To bend a tube away from the user, a former must stand still ahead of the bender's nose while 2.3 kN pushes it forward. Measured from the nose's seat floor at the axis of an M8 screw that comes up through it, the former's flat back bears 91 mm ahead and is centred 28.5 mm up; there it is located by a 9.525 mm square peg, tapped M4. The seat's front wall stands 13.2 mm ahead, is 5 mm high and continues as a lip to 21.5 mm ahead, and the flat floor ends 13.2 mm behind; a moving crossbar passes 46.5 mm above the floor, screw heads on the bar pass at 13.1 mm, the former's underside lies at 12.2 mm, and 20,000 adapters a year are used on building sites.

This is a bracket loaded well above its seat, so bending governs. I use drop-forged C45, toughened and zinc plated, with only the working faces milled.

- **Key:** a block fills the seat and bears on its front wall, so the thrust goes into the nose directly. The M8 screw holds the key down against tilting, with about 2300 × 26/21.5 = 2.8 kN.
- **Strap:** its top is 10.5 mm above the floor, under the former and the passing screw heads. Over the lip 5.5 mm of depth remains, so the strap widens to 44.5 mm there: 2300 × 20.75 mm gives 213 MPa in bending.
- **Upright:** about 11 mm thick behind the former's centre and 45 mm high from the floor, 1.5 mm under the crossbar.
- **Peg's slot:** 9.6 mm high and 2.5 mm deep, so that the square peg cannot turn. Its screw is countersunk from the front.
- **Forging:** 3.5° of draft, with 1 mm left on faces to be milled.

The part in CadQuery (millimetres):

```python
"""Fixed adapter. x lies across, y runs back toward the user and z up; the seat floor at the M8 screw's axis is at y = 95, z = -28.5."""

import cadquery as cq
from math import radians, tan

M4_HOLE = 4.5
M8 = 8
BAR = 9.525  # 3/8 inch square, which every former's socket takes
NOSE_Y = 73.5
SEAT_Y = 95
NOSE_W = 46
DECK_Z = -23.5
SEAT_Z = -28.5
SEAT_W = 26.4
FORMER_Y = 4
FORMER_Z = 0
HOOK_Y, HOOK_END, HOOK_W, HOOK_WIDE, HOOK_FLARE = -8, 107.5, 33, 44.5, (48, 70)
HOOK_TOP, HOOK_UNDER, HOOK_PARTING, UPRIGHT_Z = -18, -25, -21.5, 16.5
KEY_Y, LIP_Y = SEAT_Y - SEAT_W / 2, NOSE_Y - 0.5  # the groove that lies over the nose's lip
FORGE_DRAFT = 3.5  # on the forging's sides
STOCK, CUT_R = 1, 1.524  # left on forged faces that are milled; the cutter's corner
SINK_D = 8.4
PEG_SLOT, PEG_SUNK, DISC_D = BAR + 0.075, 2.5, 20  # the slot that keeps the peg from turning, and its run-out
PEG_SCREW_Y = HOOK_Y + (FORMER_Z - HOOK_PARTING + SINK_D / 2) * tan(radians(FORGE_DRAFT))


def tapered(outline, z0, z1, angle, radius):
    """A symmetric plan, given as (width, y) stations at z0, that narrows toward z1."""
    points = [(w / 2, y) for w, y in outline] + [(-w / 2, y) for w, y in reversed(outline)]
    plan = cq.Sketch().polygon(points + points[:1]).vertices().fillet(radius)
    part = cq.Workplane("XY").placeSketch(plan).extrude(abs(z1 - z0), taper=angle)
    if z1 < z0:
        part = part.rotate((0, 0, 0), (0, 1, 0), 180)
    return part.translate((0, 0, z0))


def side_profile(corners, rounds):
    """A side view (y, z) that runs right across. rounds gives corners, by their number, a radius."""
    part = cq.Workplane("YZ").polyline(corners).close().extrude(NOSE_W, both=True)
    for k, radius in rounds.items():
        part = part.edges(cq.selectors.NearestToPointSelector((0, *corners[k]))).fillet(radius)
    return part


def hook_forging():
    plan = [(HOOK_W, HOOK_Y), (HOOK_W, HOOK_FLARE[0]), (HOOK_WIDE, HOOK_FLARE[1]), (HOOK_WIDE, HOOK_END)]
    back, lean, key = FORMER_Y + STOCK, (UPRIGHT_Z - HOOK_TOP) * tan(radians(FORGE_DRAFT)), SEAT_Z - STOCK
    return (
        tapered(plan, HOOK_PARTING, UPRIGHT_Z + 1, FORGE_DRAFT, 6.5)
        .union(tapered(plan, HOOK_PARTING, key - 1, FORGE_DRAFT, 6.5))
        .intersect(side_profile([(HOOK_Y, HOOK_UNDER), (LIP_Y + 2, HOOK_UNDER), (LIP_Y + 5, key), (HOOK_END, key), (HOOK_END, HOOK_TOP),
                                 (back + lean, HOOK_TOP), (back, UPRIGHT_Z), (HOOK_Y, UPRIGHT_Z)], {1: 3, 2: 3, 5: 3}))
        .faces(">Z").edges().fillet(3.5)
    )


# Milled: the upright's face for the former, the key's face, and the groove for the nose's lip
hook = (
    hook_forging()
    .cut(side_profile([(FORMER_Y, HOOK_TOP), (FORMER_Y + 12, HOOK_TOP), (FORMER_Y + 12, UPRIGHT_Z), (FORMER_Y, UPRIGHT_Z)], {0: CUT_R}))
    .cut(side_profile([(LIP_Y, SEAT_Z - 2), (HOOK_END, SEAT_Z - 2), (HOOK_END, SEAT_Z), (KEY_Y, SEAT_Z), (KEY_Y, DECK_Z), (LIP_Y, DECK_Z)], {}))
)

# the peg's slot
peg_slot = (
    cq.Workplane("XY", origin=(0, FORMER_Y - PEG_SUNK + DISC_D / 2, FORMER_Z))
    .slot2D(BAR + DISC_D, DISC_D)
    .extrude(PEG_SLOT / 2, both=True)
)

# the peg's countersunk screw, along y
peg_screw = (
    cq.Workplane("XY", origin=(0, PEG_SCREW_Y, FORMER_Z))
    .polyline([(0, -1), (SINK_D / 2 + 1, -1), (M4_HOLE / 2, (SINK_D - M4_HOLE) / 2), (M4_HOLE / 2, 12), (0, 12)])
    .close()
    .revolve(360, (0, 0), (0, 1))
)

result = (
    hook.cut(peg_slot)
    .copyWorkplane(cq.Workplane("XY", origin=(0, SEAT_Y, HOOK_TOP)))
    .hole(M8)
    .cut(peg_screw)
)
```
